Under a laser cutter's bed, a belt turns the lift screws just above the cabinet floor. Design the cover for one end of that drive. It keeps out offcuts and the spent beam. Datum: on the floor, midway between two screws; x points to the machine's middle.

- Screws at x 0, y ±150: 10 mm in diameter up to z 68, then 12 mm thread. They are in place before the cover.
- Pulleys 35 mm in diameter, top at z 61; collars on the screws from z 80 up.
- A sill 40 wide and 20 high runs along y under the screws. The screws' bearing housings stand on it, x ±14, and reach out to y ±177.
- A fixed wall closes the outer side from x -22 to -20; it is 356 wide, and its top, at z 65, goes under the cover. The next cover starts at x 78.5.
- A post's face stands at y -185, x ±15.
- M4 floor threads at x 45, y ±190.
- 800 pieces a year.

The screws are already standing, so the cover can't drop over them; it has to slide in from the machine's middle. That decides the deck: two open slots, 11.8 mm wide, run in from the outer edge. The deck's underside is at z 65, where the screws are still 10 mm thick, so each slot leaves 0.9 mm a side. A deck above z 68 would need wider slots for the thread.

At that height it lies on the fixed wall, and clears the pulleys by 4 mm and the collars by almost 14 mm.

It is a top-hat section of 1.2 mm DC01, laser-cut and folded; steel stands up to the spent beam. The walls are 362 mm apart outside, 4 mm short of the post; inside, they clear the fixed wall by 1.8 mm a side and the bearing housings by 2.8 mm. Feet turn outward to the floor threads, with 5.5 mm holes for M4 to allow for welding errors. Below z 22 everything up to x 26 is cut away, which lets the cover pass over the sill.

CAD program (OpenSCAD, mm):

```openscad
// End guard. About the line of two lift screws, onto which it slides from the inside.

$fn = 96;

SHEET = 1.2;
PLATE = 2;
CLEAR_5 = 5.5;
BOTTOM = 450;
FLOOR_TOP = BOTTOM + PLATE;
SILL_SECTION = [40, 20];
LIFT_Y = [105, 405];
LIFT_MOTOR_Z = 517;
// covers of the lift belt
GUARD_DEPTH = 362;
GUARD_FOOT = 18;
GUARD_END = 100;

GUARD_SIDE = SILL_SECTION[0] / 2 + PLATE;  // from a lift screw outward
GUARD_HEIGHT = LIFT_MOTOR_Z - FLOOR_TOP;

eps = 0.01;

function pair(span, mid = 0) = [mid - span / 2, mid + span / 2];

END_GUARD_SCREWS = [for (y = pair(GUARD_DEPTH + GUARD_FOOT)) [45, y]];

module slot(length, width) {
    hull()
        for (x = pair(length - width))
            translate([x, 0]) circle(d = width);
}

// The space under the deck's outer skin, with the ground on both sides.
module deck_outline() {
    margin = 10;
    toe = GUARD_DEPTH / 2 + GUARD_FOOT;

    offset(r = -SHEET) offset(delta = SHEET) {
        offset(r = 2 * SHEET) offset(delta = -2 * SHEET)
            translate([-GUARD_DEPTH / 2, -margin])
                square([GUARD_DEPTH, GUARD_HEIGHT + SHEET + margin]);
        translate([-toe - margin, -margin])
            square([2 * (toe + margin), SHEET + margin]);
    }
}

// The section of the bent sheet. The inside radius is one thickness.
module deck_section() {
    toe = GUARD_DEPTH / 2 + GUARD_FOOT;

    intersection() {
        difference() {
            deck_outline();
            offset(delta = -SHEET) deck_outline();
        }
        translate([-toe, -1])
            square([2 * toe, GUARD_HEIGHT + SHEET + 2]);
    }
}

// A length of the deck over the lift belt, which also catches the spent beam and the offcuts. Its feet stand on z = 0.
module guard_deck(start, end, screws) {
    difference() {
        translate([start, 0, 0])
            rotate([90, 0, 90])
                linear_extrude(end - start) deck_section();
        for (p = screws)
            translate([p[0], p[1], -eps])
                cylinder(d = CLEAR_5, h = SHEET + 2 * eps);
    }
}

difference() {
    guard_deck(-GUARD_SIDE, GUARD_END - GUARD_SIDE, END_GUARD_SCREWS);

    // over the sill
    translate([-GUARD_SIDE - 4, -GUARD_DEPTH / 2 - GUARD_FOOT - 1, -1])
        cube([2 * GUARD_SIDE + 8, GUARD_DEPTH + 2 * GUARD_FOOT + 2, SILL_SECTION[1] + 2 + 1]);

    // lift screws
    for (y = pair(LIFT_Y[1] - LIFT_Y[0]))
        translate([-GUARD_SIDE, y, GUARD_HEIGHT - eps])
            linear_extrude(SHEET + 2 * eps)
                slot(2 * GUARD_SIDE + 14, 11.8);
}
```
